The thumb of a prosthetic hand bends about this axle, which stays fixed in a stainless carrier while the thumb turns round it.

Along the axle, from one outer face of the carrier: first cheek 0 to 2.25, with a reamed 5 mm bore; then the thumb's body, with two bronze bushes of 5 mm bore; a worm wheel 5 wide, centred at 8.7, also 5 mm bore, held by a 2 mm cross pin; second cheek 15.15 to 17.4. The second cheek's hole may be any shape that fits inside its 9.6 mm eye. Ends may stand 0.5 proud at most, since a rubber boot lies over them.

The wheel's whole torque goes through the axle into the carrier: 3.5 N m, when the cross pin shears. It must go in from one side, after the thumb is in place. 150 a year, with some damp.

The hard question is how to pass 3.5 N m into a cheek 2.25 mm thick. A 2 mm cross pin there would leave 0.13 mm of metal on each side of its hole. So the torque goes through teeth on the axle's head: 13 of module 0.5, clipped to 7.2 mm across, in a matching hole in the second cheek. At a pitch radius of 3.25 mm each tooth takes 83 N. On about 0.6 × 2.25 mm of flank that is 61 MPa.

The rest is a plain 4.97 mm journal, 15.15 mm long, which slides through bushes, wheel and first cheek from the head's side. A chamfer leads it in. One cross hole of 2.02 mm, at 8.7 mm, takes the wheel's pin.

420 stainless is turned, the head is hobbed, and the piece is hardened. Then the journal is ground for the bronze, and the teeth's tips with it. Overall it is 17.4 mm long, flush with the carrier.

The part in CadQuery (millimetres):

```python
"""Thumb axle."""

import math
import cadquery as cq

PRESS = 0.02  # on a diameter: interference of the bushes in the thumb, but clearance of the wheel's pin in this axle
PLAY = 0.03  # running clearance on a diameter
EDGE = 0.3  # lead-in chamfer
THUMB_BUSH = (5, 6.5, 3.1, PRESS, 7.6, 0.5)
WHEEL_PIN_D = 2
AXLE_D = THUMB_BUSH[0] - PLAY
SPLINE_MODULE = 0.5
SPLINE_TEETH = 13
SPLINE_SHIFT = 0.15
SPLINE_D = 7.2
CARRIER_GAP = 12.9
CARRIER_W = 17.4


def polar(r, degrees):
    return r * math.cos(math.radians(degrees)), r * math.sin(math.radians(degrees))


def teeth(module, count, backlash, shift=0.0):
    """Involute teeth of 20 degrees, the first on +x; shift: how far the cutter is drawn back."""
    pitch, pressure = module * count / 2, math.radians(20)
    base, tip, root = pitch * math.cos(pressure), pitch + min(shift, 0.8 * module) + module, pitch + shift - 1.25 * module
    foot, thickness = max(base, root + module / 4), math.pi * module / 2 + 2 * shift * math.tan(pressure) - backlash
    involute = lambda r: math.tan(math.acos(base / r)) - math.acos(base / r)
    half = lambda r: math.degrees(thickness / (2 * pitch) + involute(pitch) - involute(max(r, foot)))
    wheel = cq.Workplane("XY").moveTo(*polar(root, -half(root)))
    for k in range(count):
        middle, following = 360 * k / count, 360 * (k + 1) / count
        wheel = (
            wheel.lineTo(*polar(foot, middle - half(foot)))
            .threePointArc(polar(pitch + shift, middle - half(pitch + shift)), polar(tip, middle - half(tip)))
            .threePointArc(polar(tip, middle), polar(tip, middle + half(tip)))
            .threePointArc(polar(pitch + shift, middle + half(pitch + shift)), polar(foot, middle + half(foot)))
            .lineTo(*polar(root, middle + half(root)))
            .lineTo(*polar(root, following - half(root)))
        )
    return wheel.close()


AXLE_HEAD = (CARRIER_W + CARRIER_GAP) / 2
SHAFT_NOSE = [(AXLE_D - 2 * EDGE, 0), (AXLE_D, EDGE)]
AXLE_OUTSIDE = [*SHAFT_NOSE, (AXLE_D, AXLE_HEAD), (SPLINE_D, AXLE_HEAD), (SPLINE_D, CARRIER_W)]

shaft = (
    cq.Workplane("XZ")
    .polyline([(0, 0), *((d / 2, z) for d, z in AXLE_OUTSIDE), (0, CARRIER_W)])
    .close()
    .revolve(360, (0, 0, 0), (0, 1, 0))
)
pin_hole = (
    cq.Workplane("XZ", origin=(0, 0, CARRIER_W / 2))
    .circle((WHEEL_PIN_D + PRESS) / 2)
    .extrude(AXLE_D, both=True)
)
spline = teeth(SPLINE_MODULE, SPLINE_TEETH, PLAY, shift=SPLINE_SHIFT).extrude(CARRIER_W)

result = shaft.cut(pin_hole).intersect(spline)
```
